Design a cross plate for the bays of a loading ramp. It backs the thin tread between two ribs and keeps the ribs upright.

1. The ribs' faces are 362.5 mm apart.
2. The tread's underside is 148 mm from the ribs' rear edges; the plate may fill that depth.
3. Ribs and tread are of weldable steel, 5 and 4 mm thick.
4. Worst load: the nose of a climbing track puts 61 kN on the tread right above it, spread across the bay.
5. On the road the ramp stands upright, leaning 8 degrees toward its tread side. The plate is then a shelf in the rain, and must not hold water.
6. The ramp is lifted by hand, so every kilogram counts.
7. Yearly need: 2,400.

Weight matters here, so I use 3 mm S355 and get the strength from depth. Across the bay the moment is 61 x 0.3625 / 8 = 2.8 kNm. The full 148 mm of depth gives 2.8 x 10⁶ / (3 x 148² / 6) = about 250 MPa for the bare plate. The welded tread on one edge and a folded lip on the other bring it well below that.

The lip is about 60 mm wide and runs along the rear edge. That edge is in tension, and without the lip the bare 3 mm plate would carry it alone.

Upright, the ramp leans toward its tread, so water runs to the tread side. Both corners there are cut off by 12 mm, which lets it drain and also clears the weld between rib and tread.

The piece is laser-cut and folded once, with a 10 mm inside radius.

The part in CadQuery (millimetres):

```python
"""Ramp cross."""

import cadquery as cq

SHEET = 3
THIN = 5
PLATE = 8
THIN_R = 10
SNIPE = 12
CROSS_LIP = 60
RAMP_W = 740
RAMP_HALF = 80
TREAD_T, RIB_T = 4, THIN
TREAD = TREAD_T - RAMP_HALF
RIB_EDGE = RAMP_HALF - PLATE
BAY_W = RAMP_W / 2 - 1.5 * RIB_T

low = TREAD - RIB_EDGE
t = SHEET
radius = THIN_R

# A bent strip, wide along y
part = (
    cq.Workplane("XZ")
    .moveTo(-t / 2, low)
    .lineTo(-t / 2, -t - radius)
    .tangentArcPoint((radius + t, radius + t))
    .lineTo(CROSS_LIP, 0)
    .lineTo(CROSS_LIP, -t)
    .lineTo(t / 2 + radius, -t)
    .tangentArcPoint((-radius, -radius))
    .lineTo(t / 2, low)
    .close()
    .extrude(BAY_W / 2, both=True)
)

# its corners on the tread are cut away, so that the raised ramp holds no water
result = part.faces("<Z").edges("|X").chamfer(SNIPE)
```
